Folded sheet boxes leak at their corners. This one covers live busbars, and each of its end flaps needs its open seams closed before the box is fitted.

- Box: painted 2 mm steel, 128 mm across the flap, with outside folds of 4 mm radius.
- Flap: 27.7 mm deep, measured from the box's outer top face.
- Slits: 0.5 mm wide down both sides of the flap, between it and the walls next to it.
- Corners: where two folds and a slit meet, an opening of up to 4.5 mm each way.
- The flap's free edge later slides across a steel housing with 0.8 mm to spare, so nothing may hang below it.
- A flat lid beds against the box's back face, so nothing may stand out there.
- Protection IP55, indoors, for the life of the unit. The seams are not reopened.
- 1,600 flaps a year.

The openings range from a 0.5 mm slit to a 4.5 mm corner hole, so a cut gasket would not fit them. Welding would burn the paint. I use polyurethane sealant, gunned in after painting, which fills both and sticks to the paint.

Behind the flap the bead is 4 mm square. It runs down both sides and along the inside of the fold between them. At each slit it reaches 3.5 mm onto the flap and 4 mm along the neighbouring wall, so it holds on both sides of the opening.

The corner holes are filled right through and smoothed to the 4 mm radius of the folds. At the bottom the bead stops level with the flap's free edge, which keeps the 0.8 mm sliding clearance. At the back it is wiped flush, so that the lid lies flat.

CAD program (CadQuery, mm):

```python
"""Flap bead, in place at the box's +X end. The origin is the middle of the box, whose outer top face lies at Z = 98.5."""

import cadquery as cq

WIDTH = 130
HEIGHT = 140
BOX_L, BOX_H = 255, 197
BOX_T, BOX_PLAY, SLIT = 2, 0.8, 0.5
BEAD = 6
SHELL_W, FLAP_H = WIDTH - BOX_T, (BOX_H - HEIGHT) / 2 - BOX_PLAY
BOTH = (1, -1)

corner = 2 * BOX_T + SLIT

# the box's outside, and the room inside its sheet
outside = cq.Workplane("XY").box(BOX_L, SHELL_W, BOX_H).edges(">Z").fillet(2 * BOX_T)
inside = (
    cq.Workplane("XY")
    .box(BOX_L - 2 * BOX_T, SHELL_W - 2 * BOX_T, BOX_H - 2 * BOX_T)
    .edges(">Z")
    .fillet(BOX_T)
)

# the bead fills the corner reliefs out to the box's outside
reliefs = (
    cq.Workplane("XY", origin=((BOX_L - corner) / 2, 0, BOX_H / 2 - corner))
    .pushPoints([(0, s * (SHELL_W - corner) / 2) for s in BOTH])
    .rect(corner, corner)
    .extrude(corner)
    .intersect(outside)
)

# below the reliefs, the bead fills the slits down both sides of the flap
slits = (
    cq.Workplane("XY", origin=((BOX_L - BOX_T) / 2, 0, BOX_H / 2 - corner))
    .pushPoints([(0, s * (SHELL_W - 2 * BOX_T - SLIT) / 2) for s in BOTH])
    .rect(BOX_T, SLIT)
    .extrude(corner - FLAP_H)
)

flap = cq.Workplane("YZ", origin=(BOX_L / 2, 0, (BOX_H - FLAP_H) / 2))
frame = (
    flap.rect(SHELL_W, FLAP_H)
    .extrude(-BEAD)
    .cut(
        cq.Workplane("YZ", origin=(BOX_L / 2, 0, (BOX_H - FLAP_H) / 2 - BEAD))
        .rect(SHELL_W - 2 * BEAD, FLAP_H)
        .extrude(-BEAD)
    )
)

result = inside.union(reliefs).union(slits).intersect(frame)
```
